- A mounting rail on each side of a small robot's deck, for sensors and masts that the owner moves about.
- Takes standard nuts for 6 mm slots, from above, over at least 110 mm. They must slide the whole way.
- Lies flat on the deck. Datum: underside, mid-length. Two M3 cap screws (heads 5.5 mm wide, 3 mm high) go down through it at y = −21 and 42, with nuts under the deck.
- A plastic cap closes each end, located in the slot by a tongue 5.7 mm wide, from 1.5 to 3.5 mm above the deck.
- The nearest wheel is 15.5 mm from the rail's centre line; 21 mm of height is free above the deck, up to the tops of the wheels.
- Worst load: 10 N, all on one rail.
- Handled by pupils, indoors. 4,000 a year.

A constant section with an undercut slot is what extrusion does best, and a 1020 profile exists for these nuts. I saw 6063-T6 to 130 mm, drill two 3.4 mm holes through the slot's floor, tumble it to take off the burrs, and anodise it.

The section is 20 × 10 mm. The slot is 6.2 mm wide between 1.5 mm lips and opens into a chamber 11 mm wide for the nuts.

The screws must not block the nuts. Below the chamber the slot therefore narrows again to a 6.2 mm channel, from 1.2 to 4.3 mm above the deck. A screw head standing on the 1.2 mm floor ends at 4.2 mm, so nuts pass over it and the full 130 mm stays usable. The caps' tongues fit the same channel.

A void on each side, with walls of about 1 mm, saves mass. For 10 N this is ample.

The part in build123d (millimetres):

```python
"""Rail."""

from build123d import *

M3_HOLE = 3.4
RAIL_W, RAIL_H, RAIL_L = 20, 10, 130
RAIL_R, RAIL_FILLET = 1.2, 0.4
RAIL_WALL = 1.0
RAIL_SLOT, RAIL_LIP, RAIL_CHAMBER, RAIL_FLOOR = 6.2, 1.5, 11, 1.2
RAIL_BOLTS = (-21, 42)
UP = (Align.CENTER, Align.CENTER, Align.MIN)


def both_sides(half):
    """A closed outline from its +x half."""
    return half + [(-x, y) for x, y in reversed(half)]


def rail_profile():
    slot, chamber, under_lip = RAIL_SLOT / 2, RAIL_CHAMBER / 2, RAIL_H - RAIL_LIP
    knee = under_lip - 1.8
    heel = knee - (chamber - slot)
    side = RAIL_W / 2 - RAIL_WALL
    with BuildSketch() as rail:
        with Locations((0, RAIL_H / 2)):
            RectangleRounded(RAIL_W, RAIL_H, RAIL_R)
        Polygon(*both_sides([(slot, RAIL_FLOOR), (slot, heel), (chamber, knee), (chamber, under_lip), (slot, under_lip), (slot, RAIL_H + 1)]), align=None, mode=Mode.SUBTRACT)
        with BuildSketch(mode=Mode.SUBTRACT):  # a void on each side
            Polygon((slot + RAIL_WALL, RAIL_WALL), (side, RAIL_WALL), (side, RAIL_H - RAIL_WALL), (chamber + RAIL_WALL, RAIL_H - RAIL_WALL),
                    (chamber + RAIL_WALL, knee - 0.4), (slot + RAIL_WALL, heel - 0.4), align=None)
            mirror(about=Plane.YZ)
        fillet([v for v in rail.vertices() if abs(v.X) < chamber + 0.01 or 0 < round(v.Y, 2) < RAIL_H and abs(v.X) < side + 0.01], RAIL_FILLET)
    return rail.sketch


with BuildPart() as rail:
    with BuildSketch(Plane.XZ):
        add(rail_profile())
    extrude(amount=RAIL_L / 2, both=True)
    with Locations(*[(0, y, 0) for y in RAIL_BOLTS]):
        Cylinder(M3_HOLE / 2, RAIL_FLOOR, align=UP, mode=Mode.SUBTRACT)

result = rail.part
```
